On top of a robotic mower, a control panel closes an opening in the flat lid. Origin: the height knob's axis on the lid's top face, y toward the charging end, in mm. The panel presses a 3 mm foam gasket to 2; the gasket is a band 4.5 wide, 105 by 213 outside, starting at y −43.5. Six 2.9 mm screws come from below at (±40, −23), (±41, 49) and (±41, 139). At the origin a lid collar, 22 across and 3.8 high, surrounds a turning 16 mm journal with a 16 × 2 O-ring. The journal's knob is 60 across, with its foot at height 10. It clicks at nine cutting heights, 60 to 20 mm, 40° apart and anticlockwise from above; at 60 it points 135° from x toward y. Lamps shine at (±8, 47) and (±24, 47). A circuit board at height 1 to 2.6 is screwed up at (±26, 62), (±26, 109) and (0, 147). A rubber key, 62 by 35 from y 68, seals by its flange at height 21.5. The stop button swings on a 3 mm pin at y 125, height 16, over a 9 mm spring at (0, 147). Sun, rain and hosing; 30,000 a year.

One ASA moulding with a 2.5 mm top carries everything, because each separate piece would be another joint to seal. Its screw bosses reach 2 mm below the rim and land on the lid. They set the foam's squeeze at a third, however hard the screws are driven. The rim is widest 1.5 mm above its foot, so the mould's parting seam stays off the gasket.

For the journal I make a 19 mm bore: the gap of 1.5 mm squeezes the 2 mm O-ring by a quarter. A 22.15 mm recess slips over the lid's collar and keeps that gap even all round. Above it, a raised collar of 2.6 mm keeps standing water from the seal, and the field round the knob is 0.4 mm proud so that rain runs off.

The key needs height for its flange and switch, so that area rises by 15 mm. Two lugs take the pin in 2.95 mm holes, and a 7 mm stub centres the spring. Nine ticks mark the cutting heights.

The part in FreeCAD (millimetres):

```python
"""Console, in the whole mower's coordinates: the brief's origin lies at (0, 127, 203)."""

import math
import FreeCAD as App
import Part
from FreeCAD import Vector

SIDES = (-1, 1)


def pairs(*spots):
    """Each spot and its mirror image across the middle plane."""
    return [(s * x, *rest) for x, *rest in spots for s in SIDES]


SMALL = (2.9, 9.5, 2.3, 3.4, 6)
PILOT = 2
BOSS = 4
COVE, ROOT = 0.5, 0.25  # inside corners of mouldings, as a share of the wall: between walls, and at the root of a rib or boss
WALL = 2.5
HUMP_Z = 203
GASKET_SET = 2
BOARD_THICK = 1.6
KEY_BOARD_Z = 204
KEY_BOARD_SCREWS = [*pairs((26, 189), (26, 236)), (0, 274)]
KNOB = (0, 127)
KNOB_Z = (213, 237)
KNOB_TURN = 135
JOURNAL_D = 16
CLICKS = 9
TICK_R = (31.5, 35, 33.5)
CONSOLE_HALF, CONSOLE_Y, CONSOLE_R, CONSOLE_Z, DIAL_Z = 52, (84, 296), 22, 212, 212.4
CONSOLE_FOOT = 1.5  # the rim is widest this far up, so that the mould's seam and the gate's scar stand clear of the gasket
CONSOLE_SCREWS = pairs((40, 104), (41, 176), (41, 266))
LAMPS = pairs((8, 174), (24, 174))
LAMP_D = 4
KEY_HALF = 31
KEY_Y = (195, 230)
KEY_BLOCK_Z = 227
STOP_HALF = 33
STOP_Y = (246, 288)
STOP_PIVOT = (252, 219)
STOP_SPRING_AT = KEY_BOARD_SCREWS[-1]
STOP_SPRING = (9, 0.7)
STOP_LUG_X = 26


def outline(points, z):
    """A closed wire through corners (u, v), or (u, v, radius) where they are rounded."""
    corners, arcs = [Vector(p[0], p[1], z) for p in points], []
    for i, p in enumerate(corners):
        a = (corners[i - 1] - p).normalize()
        b = (corners[(i + 1) % len(corners)] - p).normalize()
        radius, half = points[i][2] if len(points[i]) > 2 else 0, a.getAngle(b) / 2
        if radius:
            back = radius / math.tan(half)
            middle = p + (a + b).normalize() * (radius / math.sin(half) - radius)
            arcs.append((p + a * back, middle, p + b * back))
        else:
            arcs.append((p,))
    edges = []
    for arc, after in zip(arcs, arcs[1:] + arcs[:1]):
        if len(arc) > 1:
            edges.append(Part.Arc(*arc).toShape())
        edges.append(Part.LineSegment(arc[-1], after[0]).toShape())
    return Part.Wire(edges)


def oblong(x0, x1, y0, y1, radius=0, z=0.0, grow=0.0):
    """A rectangle's wire, moved outward by grow; the radii follow."""
    x0, x1, y0, y1 = x0 - grow, x1 + grow, y0 - grow, y1 + grow
    r = radius + grow if radius else 0
    return outline([(x0, y0, r), (x1, y0, r), (x1, y1, r), (x0, y1, r)], z)


def block(plan, z0, z1, draft=1.0, grow=0.0):
    """An outline drawn from z0 to z1, narrowing by its draft on the way."""
    narrowed = grow - abs(z1 - z0) * math.tan(math.radians(draft))
    return Part.makeLoft([oblong(*plan, z=z0, grow=grow), oblong(*plan, z=z1, grow=narrowed)], True, True)


def pegs(spots, d, root, tip, draft=1.0):
    """Round bosses or core pins from root to tip, d across at the tip."""
    height = abs(tip - root)
    radius = d / 2 + height * math.tan(math.radians(draft))
    along = Vector(0, 0, math.copysign(1, tip - root))
    if draft:
        return [Part.makeCone(radius, d / 2, height, Vector(x, y, root), along) for x, y in spots]
    return [Part.makeCylinder(d / 2, height, Vector(x, y, root), along) for x, y in spots]


def holes(spots, d, z0, z1):
    return pegs(spots, d, z0, z1, 0)


def cored(spots, d, mouth, floor):
    """Deep holes on drafted pins, d across half way down."""
    return pegs(spots, d - abs(floor - mouth) * math.tan(math.radians(0.6)), mouth, floor, 0.6)


def level(shape, z):
    """The edges at height z."""
    return [e for e in shape.Edges if abs(e.CenterOfMass.z - z) < 1e-3]


def at_tower(edge):
    c = edge.CenterOfMass
    return abs(c.x) < 40 and 180 < c.y < 246


CONSOLE_PLAN = (-CONSOLE_HALF, CONSOLE_HALF, *CONSOLE_Y, CONSOLE_R)
KEY_PLAN = (-KEY_HALF, KEY_HALF, *KEY_Y, 7)

rim_z, inner_z = HUMP_Z + GASKET_SET, CONSOLE_Z - WALL
tower = (-37, 37, 182, STOP_Y[0] - 2, 9)
lugs = pairs((STOP_LUG_X, STOP_PIVOT[0]))

console = block(CONSOLE_PLAN, rim_z + CONSOLE_FOOT, rim_z, 5)
console = console.fuse(block(CONSOLE_PLAN, rim_z + CONSOLE_FOOT, CONSOLE_Z, 3))
console = console.makeFillet(2, level(console, CONSOLE_Z))
console = console.fuse(block(tower, CONSOLE_Z, KEY_BLOCK_Z, 7))
console = console.makeFillet(1.5, level(console, KEY_BLOCK_Z))
console = console.cut(block(CONSOLE_PLAN, rim_z, inner_z, 3, -3))
console = console.cut(block(tower, inner_z, KEY_BLOCK_Z - WALL, 7, -2))

# Inside corners: the lid's ceiling along its walls, and the foot of the tower
corners = [e for e in level(console, inner_z) if not at_tower(e)]
corners += [e for e in level(console, CONSOLE_Z) if at_tower(e)]
console = console.makeFillet(COVE * WALL, corners)
console = console.makeFillet(ROOT * WALL, level(console, KEY_BLOCK_Z - WALL))  # smaller, beside the start key's flange
console = console.makeFillet(WALL, [e for e in level(console, inner_z) if at_tower(e)])

console = console.cut(block(KEY_PLAN, KEY_BLOCK_Z - WALL, KEY_BLOCK_Z, 3, 0.2))
console = console.fuse(block((-42, 42, CONSOLE_Y[0] + 7, 180, 10), CONSOLE_Z, DIAL_Z, 10))  # the field round the knob stands proud, so that rain runs off it
ticks = []
for k in range(CLICKS):  # 60 to 20 mm
    tick = block((TICK_R[0], TICK_R[1 + k % 2], -0.55, 0.55), DIAL_Z, DIAL_Z - 0.3, 10)
    tick.rotate(Vector(0, 0, 0), Vector(0, 0, 1), KNOB_TURN + k * 360 / CLICKS)
    tick.translate(Vector(*KNOB, 0))
    ticks.append(tick)
console = console.cut(ticks)

console = console.fuse(
    pegs(CONSOLE_SCREWS, SMALL[BOSS], inner_z, HUMP_Z)
    + pegs(KEY_BOARD_SCREWS[:4], SMALL[BOSS], KEY_BLOCK_Z - 2, KEY_BOARD_Z + BOARD_THICK, 0.6)
)
console = console.cut(
    cored(CONSOLE_SCREWS, SMALL[PILOT], HUMP_Z, HUMP_Z + 7.1)
    + cored(KEY_BOARD_SCREWS[:4], SMALL[PILOT], KEY_BOARD_Z + BOARD_THICK, KEY_BLOCK_Z - 3)
)

# The O-ring's gland is centred on the lid's bearing, and a collar under the knob keeps water from it
console = console.fuse(
    pegs([KNOB], JOURNAL_D + 9.6, inner_z, rim_z)
    + pegs([KNOB], JOURNAL_D + 4.6, DIAL_Z, KNOB_Z[0] + 2)
)
# The roots of the round bosses are the only full circles at these heights
roots = [e for e in level(console, inner_z) + level(console, DIAL_Z) if len(e.Vertexes) == 1]
console = console.makeFillet(ROOT * WALL, roots)
for pins in (
    holes([KNOB], JOURNAL_D + 6.15, rim_z, CONSOLE_Z - 5.2),
    pegs([KNOB], JOURNAL_D + 6.15, rim_z, rim_z + 0.4, 45),
    holes([KNOB], JOURNAL_D + 3, rim_z, inner_z),
    cored([KNOB], JOURNAL_D + 0.6, KNOB_Z[0] + 2, inner_z),
    holes(LAMPS, LAMP_D, inner_z, DIAL_Z),
):
    console = console.cut(pins)

for x, y in lugs:
    # A side view of (y, z) corners, drawn along x
    top = STOP_PIVOT[1] + 3.2
    profile = outline([(y - 3.3, CONSOLE_Z), (y + 6, CONSOLE_Z), (y + 3, top, 2.5), (y - 3, top, 2.5)], x - 2)
    side = Part.Face(profile).extrude(Vector(0, 0, 4))
    side.rotate(Vector(0, 0, 0), Vector(1, 1, 1), 120)  # x to y, y to z, z to x
    console = console.fuse(side.common(block((x - 1.55, x + 1.55, y - 8, y + 8), CONSOLE_Z, KEY_BLOCK_Z, 0.6)))
console = console.cut(Part.makeCylinder(2.95 / 2, 2 * STOP_HALF, Vector(-STOP_HALF, *STOP_PIVOT), Vector(1, 0, 0)))

console = console.fuse(
    pegs([STOP_SPRING_AT], STOP_SPRING[0] - 2, CONSOLE_Z, CONSOLE_Z + 4)
    + pegs([STOP_SPRING_AT], SMALL[BOSS], inner_z, KEY_BOARD_Z + BOARD_THICK)
)
console = console.cut(holes([STOP_SPRING_AT], SMALL[PILOT], KEY_BOARD_Z + BOARD_THICK, CONSOLE_Z + 2.2))

result = console.removeSplitter()
Part.show(result)
```
